Design the cover for an access slot in the slanted corner of a free-flooding locker on an amphibious vehicle. The slot is upright, 620 mm long and 110 mm wide with round ends, in a flat about 275 mm wide. Two M6 threads lie on its centre line, 340 mm above and below its middle. The cover need not seal, but it must keep stones out, shed waves of about 5 kPa, and have no corner that catches a rope or a hand. Three a year are enough.

Since it need not seal, a flat plate with two screws will do. It is cut from 4 mm S355 and painted, without any bend.

The outline repeats the slot's shape at a larger size, 740 by 170 mm. It overlaps the slot by 30 mm along the sides and 60 mm at the ends, where the screws need room: each 6.6 mm hole is 30 mm from the tip. The full round ends leave no corner to catch.

Waves press it against the wall, where it only spans the 110 mm slot: 0.75 × 0.005 × 110² / 4² is about 3 MPa. The thickness is there for knocks, and to keep the long plate flat between its two screws.

CAD program (CadQuery, mm):

```python
"""Corner cover, drawn lying down: x is up on the vehicle, and z = 0 is the face on the wall."""

import cadquery as cq

CLEAR = {6: 6.6, 8: 9, 12: 13.5, 16: 17.5, 20: 22, 24: 26}

cover = (
    cq.Workplane("XY")
    .slot2D(740, 170)
    .extrude(4)
    .faces(">Z")
    .workplane(origin=(0, 0, 0))
    .pushPoints([(z, 0) for z in (-340, 340)])
    .hole(CLEAR[6])
)

result = cover
```
